Suction in our small robot vacuum comes from one fan wheel on a motor's shaft inside a scroll. Please design the wheel. Heights are in mm above the motor's front face.

The shaft is 2 mm thick, knurled, and ends at 9.4. The motor's nose round it is 6.15 across and ends at 1.7. The scroll's floor is at 1.4 and its roof at 11.1. The roof has a 27 mm inlet on the axis, with a grille from 12.7 up. The scroll's wall comes nearest at its tongue, 27.5 from the axis.

The motor gives 1 mN m at 11,000 rpm and turns anticlockwise seen from the inlet. We want 1.6 l/s at 300 Pa. The air has passed a felt filter, so only fine dust arrives. The wheel must run quietly without balancing, and stay on its shaft through a 1 m drop in the parcel. 200,000 a year.

Tip speed decides the diameter. At 11,000 rpm a 50 mm wheel runs at 28.8 m/s, with an ideal pressure of 1.2 x 28.8² = 995 Pa. The 300 Pa asked is 30% of that, which an open wheel can be expected to give; a test must confirm it. The air takes 0.0016 x 300 = 0.48 W of the 1.15 W that the motor gives at this speed, so the wheel must be 42% efficient. That is much for a small open wheel, and the test must also show that it keeps its 11,000 rpm. The tongue is still 2.5 away.

The wheel is one PP moulding: light on the shaft and tough in a drop. A 1.2 plate carries 11 blades that bend back against the rotation. They are 1.15 thick at the root and 6.5 high, and start about 10.5 from the axis. Plate and blades each keep 1 mm from floor and roof, and the plate clears the motor's nose by 0.7. With no top shroud, the blades draw straight out of the mould.

The hub tapers from 6 to 4.6 across. Its blind bore is 1.95 wide and 7 deep, so the wheel is pushed on until the shaft bottoms, and its height is set. The gate lies close beside the bore, so the plate fills evenly and stays near balance.

The part in FreeCAD (millimetres):

```python
"""Impeller. z is measured from the floor that the robot stands on; the motor's front face is at FAN_FLOOR_Z, 34.6."""

import math
import FreeCAD as App
import Part
from FreeCAD import Vector

PIN_D = 2
PRESS = 0.05
MOTOR_SHAFT = 9.4
FAN_FLOOR_Z = 34.6
IMPELLER_D = 50
IMPELLER_Z = 37
IMPELLER_TOP = 44.7
BLADES = 11


def polar(r, angle):
    return r * math.cos(math.radians(angle)), r * math.sin(math.radians(angle))


def lean(height, angle):
    return height * math.tan(math.radians(angle))


def lead_in(d, z, size=0.3):
    """A chamfer on the mouth of a hole that runs from z upward."""
    depth = size + 0.05
    return Part.makeCone(d / 2 + size, d / 2 + size - depth, depth, Vector(0, 0, z))


def vane(r0, r1, sweep_back, t, z):
    """The outline at z of a bent strip from radius r0 to r1, with round ends."""
    points = [
        Vector(*polar(r0, 0), z),
        Vector(*polar((r0 + r1) / 2, -0.55 * sweep_back), z),
        Vector(*polar(r1, -sweep_back), z),
    ]
    center = Part.Circle(*points).Center
    across = [(p - center).normalize() * (t / 2) for p in points]
    axis = across[0].cross(across[1]).normalize()
    outer = [p + a for p, a in zip(points, across)]
    inner = [p - a for p, a in zip(points, across)]
    start = points[0] - axis.cross(across[0])
    end = points[2] + axis.cross(across[2])
    arcs = [
        Part.Arc(outer[0], outer[1], outer[2]),
        Part.Arc(outer[2], end, inner[2]),
        Part.Arc(inner[2], inner[1], inner[0]),
        Part.Arc(inner[0], start, outer[0]),
    ]
    return Part.Wire([a.toShape() for a in arcs])


def make_impeller():
    """Its blades bend back; it turns anticlockwise. The motor's shaft bottoms in its bore."""
    r, plate, top = IMPELLER_D / 2, IMPELLER_Z + 1.2, FAN_FLOOR_Z + MOTOR_SHAFT
    disc = Part.makeCylinder(r, plate - IMPELLER_Z, Vector(0, 0, IMPELLER_Z))
    hub = Part.makeCone(3, 2.3, top + 1.2 - plate, Vector(0, 0, plate))
    impeller = disc.fuse(hub)
    root = [e for e in impeller.Edges if isinstance(e.Curve, Part.Circle) and abs(e.Curve.Radius - 3) < 1e-4]
    impeller = impeller.makeFillet(1.2, root)

    t = 1.15
    tip = t - 2 * lean(IMPELLER_TOP - plate, 0.7)
    blade = Part.makeLoft(
        [vane(11, r - 0.9, 45, t, plate), vane(11, r - 0.9, 45, tip, IMPELLER_TOP)], True, True
    )
    impeller = impeller.fuse(
        [blade.rotated(Vector(0, 0, 0), Vector(0, 0, 1), i * 360 / BLADES) for i in range(BLADES)]
    )

    bore = Part.makeCylinder((PIN_D - PRESS) / 2, top - IMPELLER_Z, Vector(0, 0, IMPELLER_Z))
    return impeller.cut(bore).cut(lead_in(PIN_D - PRESS, IMPELLER_Z, 0.2))


result = make_impeller()
Part.show(result)
```
